Fixed core of a robot arm's joint actuator; four per arm, 100 a year. Datum: the seam between the two links, z toward the output.

- Link: bore 74.5 mm, ending at z = −2, with six radial M3 screws at −6.5.
- Motor can: pilot 61 mm, 2 mm high, against the end face at −12; four M2.5 screws on 67.6 mm.
- Reducer's toothed ring: 60 mm outside, 6.5 mm wide, front face at 0.6; twelve M3 x 12 screws on 54 mm, from the motor side.
- Its flexing cup, 43 mm across, turns inside up to the output flange at z = 22.
- Output bearing: inner ring 50 mm bore, 8 mm wide, from z = 10, clamped by an M48 x 0.5 nut.
- The output's rim turns round it with a 62.4 mm bore, from z = 0.2 to 10; the gap needs a seal, an O-ring of 1 mm.
- Load: 37 N m torque, 40 N m tilting.

Toothed ring, bearing and motor must all run true to one axis, so the part is turned, from both ends. It is 7075-T6, because the nose has to fit between the cup and an M48 thread and keeps only about 1.3 mm of wall under the thread.

From the motor side come a 61 mm recess for the can and a 60 mm seat for the toothed ring. Twelve M3 threads behind it carry 37 / (12 x 0.027) = 114 N each.

Outside, a 77.5 mm rib at the seam sets the link's end. A 61.8 mm neck with an O-ring groove runs 0.3 mm inside the output's rim.

The bearing sits on 50 mm against a 1.5 mm shoulder. Its seat ends 1.3 mm short of the bearing's face, so the nut clamps the ring and not the housing. The bore in the nose is 44.8 mm, which gives the flexing cup room, and the nose stops 0.6 mm before the output flange.

CAD program (CadQuery, mm):

```python
"""Large housing."""

import cadquery as cq

PITCH = {2: 0.4, 2.5: 0.45, 3: 0.5, 4: 0.7, 5: 0.8, 6: 1, 8: 1.25}  # coarse threads, ISO 261
HOUSING_END = -12
LINK_END = 2
LINK_SCREW_Z = 6.5
FIT = 0.01

seat, link_screws, ring_screws = 74.5, 6, 12
spline, spline_w, spline_z, spline_pcd, spline_screw = 60, 6.5, 0.6, 54, (3, 12)
teeth, cup_h = 43.18, 21.4
bearing, bearing_z, nut = (50, 66, 8), 10, 48
pilot, pilot_h = 61, 2
can_pcd, can_turn = 67.6, 45

bearing_top = bearing_z + bearing[2]
nose_z = spline_z + cup_h - 0.6


def tapped(body, z, pcd, start, count, d, depth):
    """Blind threads, with the tap drill two pitches deeper."""
    places = cq.Workplane("XY", origin=(0, 0, z)).polarArray(pcd / 2, start, 360, count)
    thread = places.circle(d / 2).extrude(depth)
    places = cq.Workplane("XY", origin=(0, 0, z)).polarArray(pcd / 2, start, 360, count)
    drill = places.circle((d - PITCH[d]) / 2).extrude(depth + 2 * PITCH[d])
    return body.cut(thread).cut(drill)


r, bore, web, inner = seat / 2, spline / 2, 61.8 / 2, (bearing[0] + FIT) / 2
cup, pilot_z = teeth / 2 + 0.8, HOUSING_END + pilot_h + 0.5
web_top, seat_top = bearing_z - 0.8, bearing_top - 1.3

housing = (
    cq.Workplane("XZ")
    .polyline([
        (pilot / 2, HOUSING_END + 0.3), (pilot / 2 + 0.3, HOUSING_END),
        (r - 0.6, HOUSING_END), (r, HOUSING_END + 0.6),
        (r, -LINK_END), (r + 1.5, -LINK_END), (r + 1.5, -0.2), (web, -0.2),
        (web, 1.5), (web - 0.55, 1.5), (web - 0.55, 3), (web, 3),
        (web, web_top - 0.4), (web - 0.4, web_top),
        (inner + 1.5, web_top), (inner + 1.5, bearing_z), (inner, bearing_z),
        (inner, seat_top - 0.3), (inner - 0.3, seat_top),
        (nut / 2, seat_top), (nut / 2, nose_z - 0.3), (nut / 2 - 0.3, nose_z),
        (cup, nose_z), (cup, spline_z), (bore, spline_z),
        (bore, pilot_z + 0.3), (bore + 0.3, pilot_z), (pilot / 2, pilot_z),
    ])
    .close()
    .revolve(360, (0, 0), (0, 1))
)
housing = tapped(housing, spline_z, spline_pcd, 30, ring_screws, spline_screw[0], spline_screw[1] - spline_w + 0.7)
housing = tapped(housing, HOUSING_END, can_pcd, can_turn, 4, 2.5, 5.8)

# the link's screws, the first half a step from x
link_hole = cq.Workplane("YZ", origin=(bore - 1, 0, -LINK_SCREW_Z)).circle(3 / 2).extrude(r - bore + 2)
for k in range(link_screws):
    housing = housing.cut(link_hole.rotate((0, 0, 0), (0, 0, 1), (k + 0.5) * 360 / link_screws))

result = housing
```
